- Spacer on the 6 mm shaft of a solar wing's root hinge. It also guides the torsion spring around it.
- Heights from the hinge's middle: a lug's face at -21 mm; the inner ring of a spherical bearing at +8.5 mm, with a flat face 8 mm across.
- A nut on the shaft clamps lug, spacer and inner ring together. Allow 4 kN.
- The bearing sits in a fixed plate whose underside is at +8 mm, with an 11.5 mm hole below the bearing. The spacer turns with the shaft and mustn't touch the plate.
- Spring: 10.25 coils of 1.8 mm wire, 16.2 mm inside when open, from -18.4 to +6 mm. Folding winds it by 90°.
- -40 to 70 °C in vacuum; 120 a year.

Length follows from the clamp: 29.5 mm from lug to bearing ring. The spring's coils shrink to about 15.8 mm inside when the wing is folded, so a 14.5 mm body guides them with some 0.6 mm free all round. That diameter runs up to +6.5 mm, past the last coil and 1.5 mm short of the plate.

From there a neck 8.4 mm wide and 2 mm long goes through the plate's hole with 1.5 mm to spare all round, and touches only the inner ring. On the ring's face 4 kN makes about 200 MPa. That's why I take 7075, which yields near 500, rather than a softer aluminium.

The bore is 6.2 mm, since the clamp and not the fit holds the sleeve. It's turned from bar and hard anodised, because the spring rubs on it.

The model, in CadQuery:

```python
"""Root sleeve. Arbor of the spring, clamped between the bearing and the lower lug"""

import cadquery as cq

SHAFT_D = 6
LUG_THICK = 5
SLEEVE_D = 14.5
ROOT_HALF = 26
GE6_WIDE = 6
GE6_FACE = 8
GE6_Z = 11.5

foot, top, bore = LUG_THICK - ROOT_HALF, GE6_Z - GE6_WIDE / 2, SHAFT_D + 0.2
sleeve = (
    cq.Workplane("XY", origin=(0, 0, foot))
    .circle(SLEEVE_D / 2)
    .extrude(top - 2 - foot)
    .edges("%CIRCLE")
    .chamfer(0.5)
    .faces(">Z")
    .workplane()
    .circle((GE6_FACE + 0.4) / 2)
    .extrude(2)
    .faces(">Z")
    .workplane()
    .hole(bore)
)

result = sleeve
```
